Design the core of a small robot's driving wheel. It carries the tyre and takes the drive from the hub.

- Tyre: an O-ring, 44 bore and 3.5 section when free. It must grip without glue and measure 53 outside when fitted.
- Hub: a flange 3 thick, diamond-shaped, lies within this disc. Its waist is an arc of 7.8 radius about the axis, its two ends are arcs of 3.8 radius centred 12.7 either side, and straight tangents join them. On one side the waist is cut flat at 7.3 from the axis, and the moulding's gate is there.
- Two M3 screws pass through the hub's ends and clamp a larger disc on each face.
- Stall torque: 0.05 N m.
- The tyre can be changed by hand once the wheel is apart.
- 6,000 a year.

The tyre fixes the rim: 53 less two cords of 3.5 leaves 46. The 44 mm ring is stretched by 4.5% on it, and that holds it without glue.

The disc is as thick as the hub's flange, 3 mm, so the clamped outer discs lie flat on both. It is laser-cut acrylic, which gives the rim and the window in one pass.

The window follows the hub's diamond with 0.15 of play all round, except at the flat, where 0.65 leaves room for what remains of the gate. Its shape carries the torque, so the drive doesn't depend on clamping friction. At 12.7 from the axis, 50 N mm is a couple of only 2 N at each end of the diamond.

Four curved slots lighten the disc. They leave 5.2 of rim under the tyre and at least 3.2 between slot and window, and their corners are rounded to 2.2.

CAD program (build123d, mm):

```python
"""Middle disc."""

from math import acos, cos, degrees, radians, sin
from build123d import *

SHEET = 3                       # acrylic of body and wheels
PLAY = 0.3                      # of the hub in the window, half of it on each side
RIM_D = 46
WHEEL_SCREW_R = 12.7
MIDDLE_SLOT = dict(inner=12.7, outer=17.8, middle=56, span=38, corner=2.2)
HUB_WAIST_R, HUB_END_R = 7.8, 3.8


def toward(point, length, angle):
    return point[0] + length * cos(radians(angle)), point[1] + length * sin(radians(angle))


def curved_slot(inner, outer, middle, span, corner):
    with BuildSketch() as slot:
        Circle(outer)
        Circle(inner, mode=Mode.SUBTRACT)
        Polygon((0, 0), *[toward((0, 0), 2 * outer, middle + a) for a in (-span / 2, span / 2)], align=None, mode=Mode.INTERSECT)
        fillet(slot.vertices(), corner)
    return slot.sketch


def diamond(grow=0):
    """The hub's outline, without the flat on its waist."""
    waist, end = HUB_WAIST_R + grow, HUB_END_R + grow
    angle = degrees(acos((waist - end) / WHEEL_SCREW_R))
    a, b = toward((0, 0), waist, angle), toward((WHEEL_SCREW_R, 0), end, angle)
    with BuildSketch() as outline:
        with BuildLine():
            for s in (1, -1):
                ThreePointArc((a[0], s * a[1]), (0, s * waist), (-a[0], s * a[1]))
                ThreePointArc((s * b[0], b[1]), (s * (WHEEL_SCREW_R + end), 0), (s * b[0], -b[1]))
                for t in (1, -1):
                    Line((s * a[0], t * a[1]), (s * b[0], t * b[1]))
        make_face()
    return outline.sketch


slot, seat = curved_slot(**MIDDLE_SLOT), diamond(PLAY / 2)
with BuildPart() as disc:
    with BuildSketch():
        Circle(RIM_D / 2)
        add(seat, mode=Mode.SUBTRACT)
        for turn in (0, 180 - 2 * MIDDLE_SLOT["middle"]):
            with PolarLocations(0, 2, start_angle=turn):
                add(slot, mode=Mode.SUBTRACT)
    extrude(amount=SHEET)

result = disc.part
```
